This part fixes the pitch motor of a small camera mount to a flat wall; measured from that wall along the motor's axis, the motor's base starts at 4 mm, is 24 mm across and 4 mm high, has four M2 threads on a 7 mm radius and a 9 mm bearing flush with its back, while the wall has a matching screw pattern and a central hole 8.3 mm across and 1.5 mm deep. Above the base the 24 mm bell turns, and the part it drives has a lug 24° wide, between 25.2 and 31 mm diameter, that reaches down to 8.5 mm and must be stopped 2° beyond a travel of -20° to +90°; at zero it stands at -45° from the side where the motor's leads come out, with angles counted anticlockwise as seen from the motor toward the wall. The turning 175 g has its centre 83 mm from the wall at up to 3 g, and 40 a year are wanted.

The cup has to centre the motor, pass 5.2 N x 83 mm = 0.43 N m to the wall, and stop the lug.

It is 31 mm across and 11 mm tall, with a 4 mm floor. An 8 mm pilot, 1.2 mm high, centres it on the wall, and four long screws pass through the floor into the motor. The seat is 24.3 mm wide over the first 3 mm of the base. Above that the bore opens to 25.2 mm, so the bell runs free.

The stop is a notch in the rim. It spans the 110° of travel, 2° more at each end and the lug's own 24°, so 138°. It is 3 mm deep where the lug enters 2.5 mm.

A relief 9.6 mm across and 0.8 mm deep keeps the floor off the bearing. A 5 mm slot lets the leads out.

It is PA12, printed from powder with the seat upright so that it comes out round.

CAD program (build123d, mm):

```python
"""Motor cup. Holds the pitch motor's base against the wall; its axis is z. A notch in its rim ends the pitch."""

from build123d import *

HOLE = {2: 2.4, 2.5: 2.9, 3: 3.4, 4: 4.5}  # clearance holes by thread
PLAY = 0.3  # on a diameter, in printed seats and glue gaps
LEAD_IN = 0.4
UP = (Align.CENTER, Align.CENTER, Align.MIN)
BELOW = (0, 0, -1)
BEARING_684 = (4, 9, 4)
PITCH_RANGE = (-20, 90)
OVERRUN = 2
PITCH_LUG = (-45, 12, 2.5)
PITCH_MOTOR = dict(d=24, length=16, screw=2, base_r=7, bell_r=9, bearing=BEARING_684)  # 225 N static
MOTOR_FOOT = 4  # height of a gimbal motor's base
BEARING_RELIEF = (0.6, 0.8)  # on the diameter, and deep: a motor's seat stands clear of its rear bearing and shaft
CUP_D, CUP_L, CUP_FLOOR, CUP_PILOT = 31, 11, 4, (8, 1.2)


def turned(point, angle):
    """A point turned about the z axis."""
    return Vector(*point).rotate(Axis.Z, angle)


def seat(plane, d, depth):
    """Sinks a round seat with a lead-in into the face whose outward normal the plane has."""
    with Locations(plane):
        Cylinder(d / 2, depth, align=(Align.CENTER, Align.CENTER, Align.MAX), mode=Mode.SUBTRACT)
        Cone(d / 2, d / 2 + LEAD_IN, LEAD_IN, align=(Align.CENTER, Align.CENTER, Align.MAX), mode=Mode.SUBTRACT)


def sector(inner_d, outer_d, start, end):
    """Part of a ring, anticlockwise between two angles."""
    with BuildSketch() as part:
        Circle(outer_d / 2)
        Circle(inner_d / 2, mode=Mode.SUBTRACT)
        Polygon((0, 0), *[tuple(turned((outer_d, 0), angle))[:2] for angle in (start, (start + end) / 2, end)], align=None, mode=Mode.INTERSECT)
    return part.sketch


def lug_sweep(lug, travel=None):
    """The angles that a stop lug takes up, or that it sweeps in a joint's travel."""
    middle, half, _ = lug
    return (middle - half + travel[0] - OVERRUN, middle + half + travel[1] + OVERRUN) if travel else (middle - half, middle + half)


PITCH_BORE = PITCH_MOTOR["d"] + 1.2

with BuildPart() as cup:
    Cylinder(CUP_D / 2, CUP_L, align=UP)
    fillet(cup.edges().sort_by(Axis.Z)[0], 2)
    fillet(cup.edges().sort_by(Axis.Z)[-1], 0.8)
    with Locations((0, 0, -CUP_PILOT[1])):
        Cylinder(CUP_PILOT[0] / 2, CUP_PILOT[1], align=UP)
    chamfer(cup.edges().sort_by(Axis.Z)[0], LEAD_IN)
    seat(Plane.XY.offset(CUP_L), PITCH_BORE, CUP_L - CUP_FLOOR - MOTOR_FOOT + 1)
    extrude(Pos(0, 0, CUP_L) * sector(PITCH_MOTOR["d"], CUP_D + 1, *lug_sweep(PITCH_LUG, PITCH_RANGE)), PITCH_LUG[2] + 0.5, dir=BELOW, mode=Mode.SUBTRACT)
    seat(Plane.XY.offset(CUP_FLOOR + MOTOR_FOOT - 1), PITCH_MOTOR["d"] + PLAY, MOTOR_FOOT - 1)
    with Locations((0, 0, CUP_FLOOR)):
        Hole((PITCH_MOTOR["bearing"][1] + BEARING_RELIEF[0]) / 2, BEARING_RELIEF[1])
    with PolarLocations(PITCH_MOTOR["base_r"], 4, 45):
        Hole(HOLE[2] / 2)
    with Locations((CUP_D / 2, 0, CUP_FLOOR / 2)):  # the motor's leads leave toward +x
        Box(10, 5, CUP_L, align=UP, mode=Mode.SUBTRACT)

result = cup.part
```
